- Anchors one edge of a wheelchair's cloth seat. It lies in a sewn sleeve on top of a side rail.
- Rail: 22 mm round, 300 mm long, with M5 threads along its top at 18, 54, 92 and 130 mm either side of mid-length (the datum).
- Sleeve: 2 mm polyester, wrapped right round the part. The screws pass through cloth and part into the rail.
- Load: a 120 kg rider makes the cloth pull sideways with about 1,700 N, spread along the rail; kerbs double it.
- The cloth must not be cut or chafed, nor hang on its screw holes.
- Rain and sweat.
- 10,000 a year.

Cloth that hangs on eight screws tears at its holes. A stiff bar in the sleeve spreads the pull along the whole edge, and the screws squeeze the sleeve between bar and rail.

A 4 × 16 mm flat bar is enough. At double load the cloth pulls with 11.5 N/mm, and across the 38 mm between screws that bends the bar edgewise to only about 10 MPa, holes included. At 296 mm it stops 2 mm short of each end of the rail.

What matters is the surface. The long edges are rounded to 1.9 mm, nearly a half round, where the cloth turns under load. The bar is bought with that edge, sawn, drilled 5.5 mm for the M5 screws and tumbled, so that neither ends nor holes have a burr. Bare aluminium stands the damp.

CAD program (build123d, mm):

```python
"""Batten. Round-edged flat bar. The sleeves pull on its whole length, and its screws squeeze them against the rail."""

from collections import namedtuple
from build123d import *

Z = Vector(0, 0, 1)
Bore = namedtuple("Bore", "at along d depth kind", defaults=["drill"])  # kind: drill, ream, tap or cope
RAIL_L = 300
SEAT_SEAM_Y = 34
BATTEN_L, BATTEN_W, BATTEN_T, BATTEN_PITCH, PLEAT_SCREWS, SEAT_HOLE_D = 296, 16, 4, 38, (-18, 18), 5.5


def slab(w, h, r, at=(0, 0), z=0):
    with BuildSketch() as sketch:
        RectangleRounded(w, h, r)
    return Pos(*at, z) * sketch.face()


def drill(holes):
    """Takes the holes out of the piece that is being built; a thread is plain, at its major diameter."""
    add([Solid.make_cylinder(h.d / 2, h.depth, Plane(h.at, z_dir=h.along)) for h in holes], mode=Mode.SUBTRACT)


SLING_Y, SLING_SCREWS = (RAIL_L / 2 + SEAT_SEAM_Y) / 2, [k * BATTEN_PITCH for k in (-1, 0, 1)]
SEAT_SCREWS = [*PLEAT_SCREWS, *(j * SLING_Y + y for j in (-1, 1) for y in SLING_SCREWS)]
BATTEN_HOLES = [Bore((0, y, BATTEN_T / 2), -Z, SEAT_HOLE_D, BATTEN_T) for y in SEAT_SCREWS]
BATTEN_R = BATTEN_T / 2 - 0.1

with BuildPart() as batten:
    extrude(Plane.XZ * slab(BATTEN_W, BATTEN_T, BATTEN_R), BATTEN_L / 2, both=True)
    drill(BATTEN_HOLES)

result = batten.part
```
